Body of the electronics box of a driverless mine vehicle, ten a year. It hangs high on the roll frame, in dripping water and dust, so keep it light.

Datum: middle of the back, seen from the door.
- Back: four M8 mounts, 380 x 330 mm apart. They also hold a 440 x 370 mm tray inside, whose face is 15 mm from the datum. The tray and its units weigh 8 kg; the tallest, with its socket, is 78 mm.
- Front: a welded frame, 510 x 450 mm, for the door's seal.
- Floor: M20 fittings at x = -215, -165, -115, -50, 10, 90, 160 and 210. Roof: one at x = 140. All are 60 mm from the back.
- Left wall: M4 hinge screws at heights 132, 118, -148 and -162, 88 mm from the back. No thread may leak.

Weight this high works against the vehicle on a side slope, so the box is aluminium. In 2 mm 5052 it weighs about 2.3 kg; steel of that thickness would weigh nearly 7.

It is one laser-cut blank with four walls bent up, 510 x 450 mm to suit the door's frame. Only the corners need welding to close it. Small reliefs at the bends let the walls fold cleanly and are filled with sealant afterwards. The walls are 105 mm deep, 12 mm more than the tallest unit reaches.

All openings are cut in the flat. The back has four 9 mm holes. The floor has eight of 20.4 mm, so leads leave downward and water cannot run in along them, and the roof has one for the aerial. The left wall has four 5.4 mm holes for blind clinch nuts, whose closed ends keep the hinge threads tight.

The part in OpenSCAD (millimetres):

```openscad
// Enclosure.

$fn = 96;

READER_PITCH = 330;
BOX_W = 510;
BOX_H = 450;
BOX_DEEP = 105;
BOX_T = 2;
BOX_MOUNTS = [380, READER_PITCH];
GASKET_T = 5;
GASKET_SQUEEZE = 1.6;
CLINCH_HOLE = 5.4;
AERIAL_X = 140;
BREATHER_X = -50;
DOOR_EDGE = BOX_DEEP + 2 * BOX_T + GASKET_T - GASKET_SQUEEZE;
DOOR_HINGE_Z = DOOR_EDGE - 1.5;
DOOR_HINGE_Y = 140;
GLAND_XS = [-215, -165, -115, 10, 90, 160, 210];
GLAND_Z = 60;
GLAND_HOLE = 20.4;
HINGE_SCREWS = [[8, 23], [22, 23]];
CLEAR_M8 = 9;
LEFT = [0, -90, 0];
FORE = [-90, 0, 0];
eps = 0.01;

function spread(pitch, middle = 0) = [middle - pitch / 2, middle + pitch / 2];

function grid(pitches) = [for (u = spread(pitches[0]), v = spread(pitches[1])) [u, v]];

// Where the hinges are screwed to the box (-1) or to its door (1).
function hinge_screws(side) = [
    for (middle = spread(2 * DOOR_HINGE_Y), screw = HINGE_SCREWS)
        [middle + side * screw[0], DOOR_HINGE_Z + side * screw[1]]
];

// Holes through whatever lies within half the length of each place.
module drill(places, d, way = [0, 0, 0], length = 30) {
    for (place = places)
        translate(place) rotate(way) cylinder(d = d, h = length, center = true);
}

// An upright area from y = bottom to y = top, its lower corners rounded.
module trough(w, bottom, top, radius) {
    hull() {
        for (s = [-1, 1])
            translate([s * (w / 2 - radius), bottom + radius]) circle(radius);
        translate([-w / 2, top - 1]) square([w, 1]);
    }
}

// Sheet folded up at both ends of the span, with one inside radius at every bend.
module fold(thickness, span, depth, width, radius) {
    linear_extrude(width, center = true)
        difference() {
            trough(span, 0, depth, radius + thickness);
            trough(span - 2 * thickness, thickness, depth + 1, radius);
        }
}

// A four-sided pan of the enclosure's size, its back on z = 0.
module pan(depth) {
    zone = 2 * BOX_T;
    for (side = [[BOX_H, BOX_W, 90], [BOX_W, BOX_H, 0]]) {
        span = side[0];
        width = side[1];
        half = (span - BOX_T) / 2;
        rotate([90, 0, side[2]]) {
            fold(BOX_T, span, depth, width - 3 * zone, BOX_T);
            // above the corner reliefs the walls close to a welding gap
            for (s = [1, -1])
                translate([s * half, (depth + 1.5 * zone) / 2, 0])
                    cube([BOX_T, depth - 1.5 * zone, width - zone - 0.6], center = true);
        }
    }
}

difference() {
    pan(BOX_DEEP);
    drill([for (p = grid(BOX_MOUNTS)) [p[0], p[1], 0]], CLEAR_M8);
    drill([for (x = concat(GLAND_XS, [BREATHER_X])) [x, -BOX_H / 2, GLAND_Z]], GLAND_HOLE, FORE);
    drill([[AERIAL_X, BOX_H / 2, GLAND_Z]], GLAND_HOLE, FORE);
    drill([for (p = hinge_screws(-1)) [-BOX_W / 2, p[0], p[1]]], CLINCH_HOLE, LEFT);
}
```
